An exoskeleton's hip and knee angles are read by potentiometers. This small piece makes each potentiometer's shaft turn with the joint's steel shaft. Forty are needed a year.

Distances are from the joint shaft's inner end face, going in.

- Joint shaft: a 15 mm bore on its axis, 42 mm deep.
- Potentiometer shaft: 6 mm in diameter, with a flat 1.5 mm from its axis. It reaches 10 mm into the bore, flat all the way.
- Nothing may stand out of the bore, because the potentiometer's body is only 2 mm away.
- Load: the potentiometer's own friction. Any play shows up as an error in the angle.
- The zero is set at assembly, with the joint straight.
- The potentiometer must pull out along its axis for replacement.

Almost no torque passes, so fit matters more than strength. A plain PA12 plug, printed in powder, gives the D-shaped hole with only its flat left to file; in metal, that hole would need broaching.

The plug is 14.8 mm in diameter. This leaves 0.1 mm all round in the joint shaft's bore for adhesive. Being round, it can be turned to the zero position before the adhesive sets, and needs no clamp or set screw.

The hole is 6.2 mm in diameter with its flat 1 mm from the axis, which leaves stock on the flat. A hole of the potentiometer shaft's own size, 6 mm and 1.5 mm, would not keep out play: powder printing holds such a hole only to about 0.2 mm, and a gap of 0.1 mm at the flat, whose edges lie 2.6 mm from its middle, lets the shaft turn 2.2° either way. One that comes out small may not take the shaft at all. The flat is therefore filed until the potentiometer's shaft pushes in by hand without shake, and can still be drawn out. The shaft then lies about 0.1 mm off the plug's middle, which the plug's room in the bore takes up before the adhesive sets. The hole runs through the full 12 mm length, so the 10 mm of shaft is held over its whole flat and cannot bottom. A 0.5 mm chamfer leads the plug into the bore, where it sits flush.

CAD program (CadQuery, mm):

```python
"""Pot coupling."""

import cadquery as cq

COUPLING_D = 15

body = cq.Workplane("XY").circle(COUPLING_D / 2 - 0.1).extrude(12).faces(">Z").edges().chamfer(0.5)

# stock on the flat, filed to fit the potentiometer's shaft
flat = cq.Workplane("XY").box(3, 8, 12, centered=(False, True, False)).translate((1, 0, 0))
bore = cq.Workplane("XY").circle(3.1).extrude(12).cut(flat)

result = body.cut(bore)
```
